Two cleaning rollers in a robot vacuum are driven from one end by a single motor, and this case holds that drive. Taking the front roller's axis as datum, in mm (behind, up), the rear roller is at (29, 0), the motor at (−12, 29.8), and 2 mm gear pins at (−2.8, 24.7), (4.9, 12.2) and (18.1, 12.8). Gear tip radii are 9.1 at both rollers and the last pin, 7.9 at the first and 11.2 at the second; the stack reaches 10.9 from the motor's face, and the roller gears have 13 mm journals turning at 1,100 rpm with up to 0.13 N·m in all. The motor is 27.7 across, with a 10 mm boss and two M2.5 holes 16 apart. The head's housing, whose open end reaches 17.7 ahead of, above and behind the roller axes, offers screw bosses at (−14.5, 12.3) and (37, 17.5). A hinged frame passes 10.9 below the axes, but its front edge stands 9.3 below them from −14 forward, and rises to their height ahead of −18.5; its clasp hooks on at (42.6, 3), and its nose rests at (−20.7, 3) when open. Dust and hair surround it; 500,000 a year.

At 1,100 rpm a 13 mm journal slides at π × 0.013 × 1,100 / 60 = 0.75 m/s. Moulded acetal can be both case and bearing at that speed with grease, so the roller gears run in plain 13.2 mm bores and need no bushes.

A 2 mm floor carries the motor and closes the end of the roller housing. Round rooms follow the gears with 0.5 mm beyond their tips, inside walls that draft thins from 1.6 mm at the floor to 1.4 mm at the mouth. Raised bosses hold the steel pins in 1.98 mm holes, with lead-ins for hand assembly. Three screw holes and two locating holes receive the lid.

The hinged frame leaves little height. I trim the case flat 10.6 mm below the roller axes, which thins the wall under the roller gears to about 0.8 mm at the mouth. That is its weak spot. A notch in the floor's front corner, up to 9 mm below the axes, clears the frame's raised edge by 0.3 mm.

A ledge at the rear takes the frame's clasp, and a small pad at the front stops the open frame. Both are moulded on, in line with the mould's draw.

The model, in CadQuery:

```python
"""Roller gear case.
x runs back and y up, from a point on the floor 1 mm ahead of the front roller's axis and 14 mm below it.
z = 0 is the motor's face; the case is drawn toward +z and mirrored at the end, so that its gears lie toward -z."""

import math
import cadquery as cq

DRAFT = 0.6
LEAN = math.tan(math.radians(DRAFT))
CLEAR = 3.2
SMALL_PILOT = 1.7
GRIP = 0.04
LEAD = 0.4  # lead-in of a hole that takes a pin or bush
SIDES = (1, -1)  # left, right
PINION, GEAR_1, GEAR_2 = (0.5, 12, 0.3), ((0.5, 30, -0.3), (0.6, 13, 0.3)), ((0.6, 36, -0.3), (0.7, 13, 0.3))
ROLLER_GEAR = (0.7, 24, 0)
CASE_FLOOR = 2
CASE_TOP = 11.4
CASE_WALL = 1.6
TIP_GAP = 0.5
GEAR_LOW = 2.5
END_PLAY = 0.2
PIN_D = 2
PIN_Z = 1
PIN_BOSS_D = 4.4
PIN_BOSS_Z = 3.5
DOWEL_D, DOWEL_L = 2.2, 4.5  # pegs that lead a lid onto the pins
CAN_D, CAN_BOSS, CAN_PITCH, CAN_THREAD, CAN_HEAD = 27.7, 10, 16, 2.5, 5  # a motor's face; head: of its screws
ROLLER_R = 14
ROLLERS = [(1, ROLLER_R), (30, ROLLER_R)]
HOOD_R = 17.7
HOOD_Z = 3.4
ROLLER_MOTOR = (-11, 43.8)
GEARCASE_SCREWS = [(-13.5, 26.3), (38, 31.5)]
FRAME_HINGE = (-21.2, 10.7)
FRAME_OPEN = 90
NOSE_TIP = (-27.5, 12.2)
LAND_Y = -13
LAND_TOP = 4.7
CLASP_Y = 44
CLASP_Z = 17


def polar(r, angle, at=(0, 0)):
    return at[0] + r * math.cos(math.radians(angle)), at[1] + r * math.sin(math.radians(angle))


def bearing(a, b):
    return math.degrees(math.atan2(b[1] - a[1], b[0] - a[0]))


def meet(a, ra, b, rb, side=1):
    """The place at ra from a and rb from b, left (1) or right (-1) of the way from a to b."""
    d = math.dist(a, b)
    return polar(ra, bearing(a, b) + side * math.degrees(math.acos((ra * ra + d * d - rb * rb) / (2 * ra * d))), a)


def swung(point, about, angle):
    return polar(math.dist(about, point), bearing(about, point) + angle, about)


def centres(a, b):
    return a[0] * ((a[1] + b[1]) / 2 + a[2] + b[2])


def tip_r(gear):
    return gear[0] * (gear[1] / 2 + gear[2] + (0.9 if gear[1] < 17 else 1))


ROLLER_SECOND = polar(centres(ROLLER_GEAR, GEAR_2[1]), 68, ROLLERS[0])
ROLLER_FIRST = meet(ROLLER_SECOND, centres(GEAR_2[0], GEAR_1[1]), ROLLER_MOTOR, centres(GEAR_1[0], PINION), -1)
IDLER = meet(ROLLER_SECOND, centres(GEAR_2[1], ROLLER_GEAR), ROLLERS[1], centres(ROLLER_GEAR, ROLLER_GEAR))
ROLLER_MOTOR_TURN = bearing(ROLLER_MOTOR, ROLLER_FIRST) + 90


def waist(lobes, a, b, side):
    """The place of a lid's screw or peg, in the waist between two lobes."""
    return meet(lobes[a][0], lobes[a][1] + 2.6, lobes[b][0], lobes[b][1] + 2.6, side)


# (place, inner radius) of each round room of the gear case
ROLLER_LOBES = [
    (ROLLER_MOTOR, (CAN_PITCH + CAN_HEAD) / 2 + 0.6),
    (ROLLER_FIRST, tip_r(GEAR_1[0]) + TIP_GAP),
    (ROLLER_SECOND, tip_r(GEAR_2[0]) + TIP_GAP),
    *[(at, tip_r(ROLLER_GEAR) + TIP_GAP) for at in (ROLLERS[0], IDLER, ROLLERS[1])],
]
ROLLER_LID_SCREWS = [waist(ROLLER_LOBES, 2, 4, 1), waist(ROLLER_LOBES, 4, 5, -1), waist(ROLLER_LOBES, 0, 1, 1)]
ROLLER_DOWELS = [waist(ROLLER_LOBES, 2, 3, -1), waist(ROLLER_LOBES, 4, 5, 1)]
ROLLER_PINS = [ROLLER_FIRST, ROLLER_SECOND, IDLER]


def post(at, d, z0, z1, lean=DRAFT):
    """A round boss or core, d across at z0 and narrower toward z1."""
    length = abs(z1 - z0)
    return cq.Solid.makeCone(
        d / 2, d / 2 - length * math.tan(math.radians(lean)), length, cq.Vector(*at, z0), cq.Vector(0, 0, z1 - z0)
    )


def bore(places, d, z0, z1):
    """Straight round bosses or cores, one at each place."""
    return cq.Workplane("XY", origin=(0, 0, z0)).pushPoints(places).circle(d / 2).extrude(z1 - z0)


def pilot(at, d, mouth, end):
    """A cored hole for a thread-forming screw, d across half way down."""
    return post(at, d + abs(end - mouth) * LEAN, mouth, end)


def lead_in(at, d, mouth):
    """The funnel at the mouth of a hole."""
    return post(at, d + 2 * LEAD, mouth, mouth - 2 * LEAD, 35)


JOURNAL_D = 13

ledge = CLASP_Y - 0.4

# The arch over both rollers
front, rear = ROLLERS[0][0] - HOOD_R, ROLLERS[1][0] + HOOD_R
hood_top = ROLLER_R + HOOD_R
flare = (hood_top - HOOD_Z) * LEAN
case = (
    cq.Workplane("XY")
    .polyline([(front - flare, HOOD_Z), (rear + flare, HOOD_Z), (rear, hood_top), (front, hood_top)])
    .close()
    .extrude(CASE_FLOOR)
    .edges("|Z and >Y")
    .fillet(HOOD_R - 0.2)
    .union(bore(GEARCASE_SCREWS, 7, 0, CASE_FLOOR))
    .union(bore([ROLLER_MOTOR], CAN_D, 0, CASE_FLOOR))
)

# Floor and walls
for at, r in ROLLER_LOBES:
    case = case.union(post(at, 2 * (r + CASE_WALL), 0, CASE_TOP))
for at in ROLLER_LID_SCREWS + ROLLER_DOWELS:
    case = case.union(post(at, 5.6, 0, CASE_TOP))
for at, r in ROLLER_LOBES:
    case = case.cut(post(at, 2 * r + 0.2, CASE_TOP, CASE_FLOOR))

# Pin seats
case = case.union(bore(ROLLER_PINS, PIN_BOSS_D, CASE_FLOOR, PIN_BOSS_Z))
case = case.cut(bore(ROLLER_PINS, PIN_D - GRIP / 2, PIN_Z, CASE_TOP))
for at in ROLLER_PINS:
    case = case.cut(lead_in(at, PIN_D, PIN_BOSS_Z))

# Holes for the lid's screws and pegs
for at in ROLLER_LID_SCREWS:
    case = case.cut(pilot(at, SMALL_PILOT, CASE_TOP, CASE_FLOOR))
for at in ROLLER_DOWELS:
    case = case.cut(post(at, DOWEL_D + 0.1, CASE_TOP, CASE_TOP - DOWEL_L - 1))
    case = case.cut(lead_in(at, DOWEL_D, CASE_TOP))

# Motor seat
motor_screws = [polar(s * CAN_PITCH / 2, ROLLER_MOTOR_TURN, ROLLER_MOTOR) for s in SIDES]
case = case.cut(bore([ROLLER_MOTOR], CAN_BOSS + 0.1, 0, CASE_FLOOR))
case = case.cut(bore(motor_screws, CAN_THREAD + 0.3, 0, CASE_FLOOR))

# Roller journals and the case's own screws
case = (
    case.union(bore(ROLLERS, JOURNAL_D + 2.4, CASE_FLOOR, GEAR_LOW - END_PLAY))
    .cut(bore(ROLLERS, JOURNAL_D + 0.2, 0, GEAR_LOW))
    .cut(bore(GEARCASE_SCREWS, CLEAR, 0, CASE_FLOOR))
)

# The pad on which the tip of the open frame's nose rests
y, z = swung(NOSE_TIP, FRAME_HINGE, -FRAME_OPEN)
frame_stop = (
    cq.Workplane("XY")
    .polyline([(y, z - 1.7), (y + 4, z - 1.7), (y + 4, z + 1.3), (y, z + 1.3)])
    .close()
    .extrude(4.4, taper=DRAFT)
)

clasp = (
    cq.Workplane("XY")
    .polyline(
        [
            (39.8, CLASP_Z - 4),
            (ledge - 1.4, CLASP_Z - 4),
            (ledge, CLASP_Z - 1.4),
            (ledge, CLASP_Z),
            (ledge - 1.2, CLASP_Z + 1),
            (39.6, CLASP_Z + 1),
        ]
    )
    .close()
    .extrude(CASE_TOP, taper=DRAFT)
)

room = cq.Workplane("XY", origin=(10, (HOOD_Z + 70) / 2, 0)).rect(100, 70 - HOOD_Z).extrude(20, taper=DRAFT)
land = cq.Workplane("XY", origin=(-20, 0, 0)).box(LAND_Y + 0.3 + 20, LAND_TOP + 0.3, CASE_FLOOR, centered=False)

case = case.union(frame_stop).union(clasp).intersect(room).cut(land)

result = case.mirror("XY")
```
